A motor shaft leaves its housing through this piece, which carries the shaft seal. Datum: the floor of the recess it sits in, and the shaft axis.

The recess is 108 mm in diameter and 10 mm deep, and the piece ends flush with its edge. The seal is 40 × 60 × 8 mm, also flush, and must run true to the recess. The floor is open inside 73 mm.

On a 90 mm circle in the floor there are two sets of four. At 45° and every 90° are 5.5 mm holes with M5 threads behind them. At 0° and every 90° are screw heads, 8.5 mm wide and 5 mm high, which hold a bearing and must stay when this piece comes off.

Water jets may hit the front; none may get past except at the shaft lip. Load is slight. We need 5,000 a year.

Pockets, counterbores and screw holes make this a casting, so I choose die-cast A380 and turn only the rim, seat and seal bore.

A band at the front of the rim, 107.96 mm across, centres the cap in its recess. Behind it a 45° slope leaves a triangular corner of 2.1 mm for a 105 × 1.5 mm O-ring, so the bracket needs no groove.

The seal bore is 60 mm and 8 mm deep. Its 2 mm floor opens to 54 mm round the shaft.

Pockets cored from behind are 6 mm deep and clear the four standing screw heads by 1 mm. They leave a 4 mm front wall. Solid lands stay at the cap's own screws. Their counterbores are 15 mm wide and 7 mm deep: a 1 mm sealing washer and a 5 mm head fit inside, 1 mm below the face.

CAD program (FreeCAD, mm):

```python
"""Seal cap."""

import math
import FreeCAD as App
import Part
from FreeCAD import Vector

CAP_D, CAP_SCREW_PCD, CAP_SCREW_HOLE, CAP_SINK_D, CAP_SINK_DEEP, CAP_EDGE = 108, 90, 5.5, 15, 7, 0.5
CAP_T, CAP_BAND, CAP_LIP_D, CAP_WALL = 10, 5.5, 54, 4
CAP_RING_CORNER = 2.1
SEAL_OD = 60
SEAL_W = 8
FIT = 0.04
STOCK, DRAFT_IN, CAST_R = 0.6, 3, 1.5  # die castings
RETAINER_SCREWS = 8
SHOULDER_R = 0.4
UP = Vector(0, 0, 1)


def polar(r, degrees):
    return r * math.cos(math.radians(degrees)), r * math.sin(math.radians(degrees))


def lean(height, degrees):
    return height * math.tan(math.radians(degrees))


def edges_at(part, z):
    return [e for e in part.Edges if all(abs(v.Z - z) < 1e-4 for v in e.Vertexes)]


RETAINER_PLACES = [polar(CAP_SCREW_PCD / 2, 360 / RETAINER_SCREWS * k) for k in range(RETAINER_SCREWS)]
CAP_PLACES = RETAINER_PLACES[1::2]


def core_pin(place, z, depth, d):
    """A tapered core pin that enters at height z and points down."""
    return Part.makeCone(d / 2, d / 2 - lean(depth, DRAFT_IN), depth, Vector(*place, z), -UP)


def pocket_outline(z, inset):
    """The rounded outline of the pocket on +x, between two screws, drawn in by inset."""
    r_in, r_out = SEAL_OD / 2 + CAP_WALL - 1, CAP_D / 2 - CAP_WALL + 0.5
    side = (CAP_SINK_D + CAP_WALL) / 2 + CAST_R  # from the screw's radial line to the corner centres

    def corner(r, start, end):
        """Three points on the corner whose centre is at radius r."""
        angle = 45 - math.degrees(math.asin(side / r))
        x, y = polar(r, angle)
        points = []
        for direction in (angle + start, (angle + start + end) / 2, end):
            dx, dy = polar(CAST_R - inset, direction)
            points.append(Vector(x + dx, y + dy, z))
        return points

    outer = corner(r_out - CAST_R, 0, 135)
    inner = corner(r_in + CAST_R, 180, 135)
    outer_low = [Vector(p.x, -p.y, z) for p in outer]
    inner_low = [Vector(p.x, -p.y, z) for p in inner]
    curves = [
        Part.Arc(*outer),
        Part.LineSegment(outer[2], inner[2]),
        Part.Arc(*inner[::-1]),
        Part.Arc(inner[0], Vector(r_in + inset, 0, z), inner_low[0]),
        Part.Arc(*inner_low),
        Part.LineSegment(inner_low[2], outer_low[2]),
        Part.Arc(*outer_low[::-1]),
        Part.Arc(outer_low[0], Vector(r_out - inset, 0, z), outer[0]),
    ]
    return Part.Wire([c.toShape() for c in curves])


def cap_rim_points():
    """The cap's rim from its front face to its seat: a locating band, a relief, and the slope that squeezes the O-ring into the recess's corner."""
    r = (CAP_D - FIT) / 2
    relief, foot = r - 0.1, CAP_D / 2 - CAP_RING_CORNER
    return [(r - CAP_EDGE, CAP_T), (r, CAP_T - CAP_EDGE), (r, CAP_T - CAP_BAND + 0.1), (relief, CAP_T - CAP_BAND), (relief, relief - foot), (foot, 0)]


def cap_bore_points():
    r = SEAL_OD / 2
    return [(r + 0.3, CAP_T), (r, CAP_T - 0.8), (r, CAP_T - SEAL_W), (CAP_LIP_D / 2, CAP_T - SEAL_W), (CAP_LIP_D / 2, 0)]


points = [Vector(x, 0, z) for x, z in cap_rim_points() + cap_bore_points()[::-1]]
profile = Part.Face(Part.makePolygon(points + points[:1]))
cap = Part.makeSolid(profile.revolve(Vector(0, 0, 0), UP, 360))
shoulder = [e for e in edges_at(cap, CAP_T - SEAL_W) if abs(e.Curve.Radius - SEAL_OD / 2) < 1e-4]
cap = cap.makeFillet(SHOULDER_R, shoulder)

# cored from behind
sink, floor = CAP_T - CAP_SINK_DEEP, CAP_T - CAP_WALL
pocket = Part.makeLoft([pocket_outline(-STOCK, 0), pocket_outline(floor, lean(floor + STOCK, DRAFT_IN))], True, True)
cap = cap.cut([pocket.rotated(Vector(0, 0, 0), UP, 90 * k) for k in range(4)])
cap = cap.cut([core_pin(p, CAP_T, CAP_SINK_DEEP, CAP_SINK_D) for p in CAP_PLACES])
cap = cap.makeFillet(0.8, edges_at(cap, sink) + edges_at(cap, floor))
cap = cap.cut([core_pin(p, sink, sink + STOCK, CAP_SCREW_HOLE + 0.4) for p in CAP_PLACES])

result = cap
Part.show(result)
```
